The head of a lifting manipulator needs a fixed point for light accessories on one of its two uprights. Distances are from the upright's front face and from the bracket's upright middle plane.

- Welded to the upright where its front face begins to bend, 16 mm inboard of the middle plane, and to a cheek 62 mm high and 12 thick that meets its back 1 to 13 mm outboard of the middle plane.
- Accessories fasten through two 6 mm holes, 37 and 63 mm ahead of the face, at mid-height and square to the middle plane. They must be reachable from both sides.
- A moving link passes inboard, 31 mm from the middle plane.
- It carries no share of the lifting load, only accessories and knocks.
- Indoor use, painted with the head; 60 a year.

Nothing here needs strength, so the bracket should cost a saw cut and two holes. I take 80 x 50 x 5 box section in S355, which welds to the upright without trouble, and cut it 62 mm long to match the cheek.

The 50 mm side lies across the middle plane. Its inboard face is then 25 mm out, which leaves 6 mm to the passing link. The 80 mm side reaches forward, so the outer hole still has about 14 mm of metal in front of it.

Each hole is drilled straight through both walls in one pass. The open ends of the section let fingers reach a nut inside, and paint reaches the inner faces too. Nuts and screw ends must stay inside: on the inboard face an M5 nut of 4.7 mm, a 1 mm washer and 1 mm of thread end make 6.7 mm, and the link passes at 6. Reach in only while the link is held still.

The part in build123d (millimetres):

```python
"""Spare bracket for accessories. x runs forward from its back, which lies 0.25 behind the upright's front face; y is 0 on its middle plane, z at mid-height."""

from math import cos, radians, sin
from build123d import *

HEAD_FRONT = 68
BRACKET = (80, 50, 62)
BRACKET_WALL = 5
BRACKET_X = HEAD_FRONT - 0.25  # each bracket's corner lies on its upright's bend
STOP_X = 118
BRACKET_HOLES = (26, 6, 4)
TOP = (Align.CENTER, Align.CENTER, Align.MAX)
X, Y, Z = Vector(1, 0, 0), Vector(0, 1, 0), Vector(0, 0, 1)


def aim(x, y, z, way=Z, along=None):
    """A place whose z points that way, and whose x runs along."""
    return Location(Plane((x, y, z), x_dir=along or (Y if abs(way.X) > 0.5 else X), z_dir=way))


def side(y, x=0, z=0):
    """For a plate drawn in x and z, which lies from y toward -y."""
    return aim(x, y, z, -Y)


def circle(d, count, start=0):
    return [(d / 2 * cos(radians(start + 360 * k / count)), d / 2 * sin(radians(start + 360 * k / count))) for k in range(count)]


def drilled(places, d, depth):
    with Locations(*places):
        Cylinder(d / 2, depth, align=TOP, mode=Mode.SUBTRACT)


def box_section(w, h, wall):
    with BuildSketch() as s:
        RectangleRounded(w, h, 2 * wall)
        RectangleRounded(w - 2 * wall, h - 2 * wall, wall, mode=Mode.SUBTRACT)
    return s.sketch


holes = circle(BRACKET_HOLES[0], 2)
d = BRACKET_HOLES[1]

w, t, h = BRACKET
with BuildPart() as p:
    extrude(Pos(w / 2, 0) * box_section(w, t, BRACKET_WALL), h / 2, both=True)
    drilled([side(-t / 2, STOP_X - BRACKET_X + x) for x, _ in holes], d, t)

result = p.part
```
